A robot's finger strikes piano keys through a soft cap, and this part holds the cap below the finger. Thirty are needed a year.

Measure from the finger's lower end. The finger has an M5 thread there, 12.5 mm deep. The cap is silicone, 9 mm outside and 18 mm long, with a 6.5 mm bore and a closed end 1.5 mm thick. Its striking end must lie 25.5 mm below the datum and be adjustable by 3 mm up or down, to bring five fingers level over the keys. A thin M5 nut, about 2.5 mm high, locks the setting and must fit between finger and cap at every height.

The tip presses with up to 5 N, several times a second. Caps wear and are changed on site without tools.

Height setting and cap holding share one axis, so this is a single turned stud. Stainless 304 won't rust where hands touch it.

The lower stem is 7 mm thick. The cap's 6.5 mm bore stretches over it and grips without glue, and a 1 mm chamfer leads it on. The stem ends 24 mm below the finger, which with the cap's 1.5 mm end makes 25.5 mm.

The M5 thread enters the finger by 8 mm. Screwed in 3 mm further it reaches 11 mm, inside the 12.5 mm hole. Screwed out 3 mm it still holds 5 mm, a full diameter.

The stem's shoulder lies 7.35 mm below the finger: 2.5 mm for the nut, 3 mm for adjustment and a 1.85 mm relief where the thread runs out. At the highest setting the nut still sits on thread.

A stem that is round all over would give a spanner no hold, so the stud could turn with the nut and lose its height. The stem therefore has two flats, 5.5 mm across and 5 mm long, just below the shoulder. They are reached with the cap off, and the cap still stretches over them.

The part in OpenSCAD (millimetres):

```openscad
// Finger tip.

$fn = 96;
eps = 0.01;

SIDES = [-1, 1];  // left, right
LEAD_IN = 0.5;

SHOULDER_Z = 980;
UPPER_ARM = 280;
UPPER_DROP = 39;
FOREARM = 250;
FORE_DROP = 6.5;
KEY_TOP = 730;
BLACK_KEY = 12;
KEY_GAP = BLACK_KEY + 3;  // a raised tip passes over the black keys; it can fall 28, which leaves 3 to spare when a white key is 10 down
TIP_SET = 3;
PIVOT_Z = -10;
FINGER_END = 5;
WRIST_Z = round(10 * (SHOULDER_Z - UPPER_ARM * sin(UPPER_DROP) - FOREARM * sin(FORE_DROP))) / 10;
TIP_L = WRIST_Z + PIVOT_Z + FINGER_END - KEY_TOP - KEY_GAP;

TIP_THREAD = 5;
TIP_STEM = TIP_L - 1.5;
TIP_STUD = 8;
TIP_RELIEF = 1.85;
TIP_NUT = 2.5;
TIP_COLLAR = -(TIP_NUT + TIP_SET + TIP_RELIEF);  // z = 0 is the finger's end
TIP_R = TIP_THREAD / 2;
TIP_NECK_R = 1.95;
TIP_FLATS = 5.5;  // a spanner holds the stem here while the nut is tightened
TIP_FLATS_L = 5;
TIP_LINE = [
    [0, -TIP_STEM],
    [2.5, -TIP_STEM],
    [3.5, 1 - TIP_STEM],
    [3.5, TIP_COLLAR],
    [TIP_NECK_R, TIP_COLLAR],
    [TIP_NECK_R, TIP_COLLAR + TIP_RELIEF],
    [TIP_R, TIP_COLLAR + TIP_RELIEF],
    [TIP_R, TIP_STUD - LEAD_IN],
    [TIP_R - LEAD_IN, TIP_STUD],
    [0, TIP_STUD]
];

difference() {
    rotate_extrude()
        polygon(TIP_LINE);

    // flats below the shoulder
    for (s = SIDES)
        translate([s * (TIP_FLATS / 2 + TIP_THREAD) - TIP_THREAD, -TIP_THREAD, TIP_COLLAR - TIP_FLATS_L])
            cube([2 * TIP_THREAD, 2 * TIP_THREAD, TIP_FLATS_L + eps]);
}
```
